Between the upper rotor rows of a turbomolecular pump, fixed vanes must pass gas downward more readily than back up; the rotor turns anticlockwise seen from above, and its blades, at 18 to 42°, have leading upper edges. The rotor is in one piece with a Ø36 hub, so each vane disc goes in from the side as two equal pieces, whose rims lie in a Ø74 recess on a spacer of bore Ø70 and are clamped by the next spacer with 80 N. Taking that seat as zero, rotor parts end 0.6 mm below it and begin again 3.1 mm above; the place is under high vacuum and reaches 80 °C, and four discs in each of 1,200 pumps make 9,600 pieces a year.

At 9,600 a year a progressive die pays, so each piece is stamped from 0.2 mm 304 strip, which bends without cracking and needs no coating in vacuum. It has 20 vanes, each bent up 24° along a straight line beside its spoke. They lean against the rotor's blades, so molecules thrown down and forward travel along them. At the outer end a vane is 4.58 mm wide and rises 4.58 × sin 24° + 0.18 = 2.05 mm, which leaves 1.05 mm under the next row. Each vane fills its opening as far as the next spoke, so little is open to straight flight back up. Spokes 0.8 mm wide carry a 1.2 mm inner ring, 0.4 mm off the hub. The openings stay inside the spacers' Ø70 bore, so the clamped rim is whole. Its Ø73.8 edge drops into the recess, and the split edge is set back 0.05 mm, which leaves 0.1 mm between the two pieces.

CAD program (CadQuery, mm):

```python
"""Upper stator."""

import math
import cadquery as cq

VANE_R = 34.4
RIM_R = 37
VANES = 40
STATOR_T = 0.2
HUB_GAP = 0.4
SPOKE = 0.8
INNER_RIM = 1.2
END_SPOKE = 1
VANE_PITCH = (180 - 2 * END_SPOKE) / (VANES // 2)
UPPER = (18, 24)


def vane_outline(hub):
    """A vane in the flat, from its own spoke along x to the next one."""
    pitch, inner = math.radians(VANE_PITCH), hub + HUB_GAP + INNER_RIM
    free_edge = [(x, SPOKE / 2 / math.cos(pitch) - x * math.tan(pitch)) for x in (inner, VANE_R)]
    return [(inner, -SPOKE / 2), *free_edge, (VANE_R, -SPOKE / 2)]


def stator(hub, angle):
    """Half a stator disc; its vanes fill the ring from spoke to spoke and lean against the rotor's blades."""
    vane = cq.Workplane("XY").polyline(vane_outline(hub)).close().extrude(STATOR_T)
    leaning = vane.rotate((0, -SPOKE / 2, 0), (1, -SPOKE / 2, 0), -angle)
    spokes = cq.Workplane("XY").polarArray(
        0, END_SPOKE + VANE_PITCH - 90, VANE_PITCH, VANES // 2, fill=False
    )
    half = (
        cq.Workplane("XY")
        .circle(RIM_R - 0.1)
        .circle(hub + HUB_GAP)
        .extrude(STATOR_T)
        .intersect(
            cq.Workplane("XY", origin=(0.05, 0, 0))
            .box(RIM_R, 2 * RIM_R, STATOR_T, centered=(False, True, False))
        )
    )
    return (
        half
        .cut(spokes.eachpoint(lambda loc: vane.val().moved(loc)))
        .union(spokes.eachpoint(lambda loc: leaning.val().moved(loc)))
    )


result = stator(*UPPER)
```
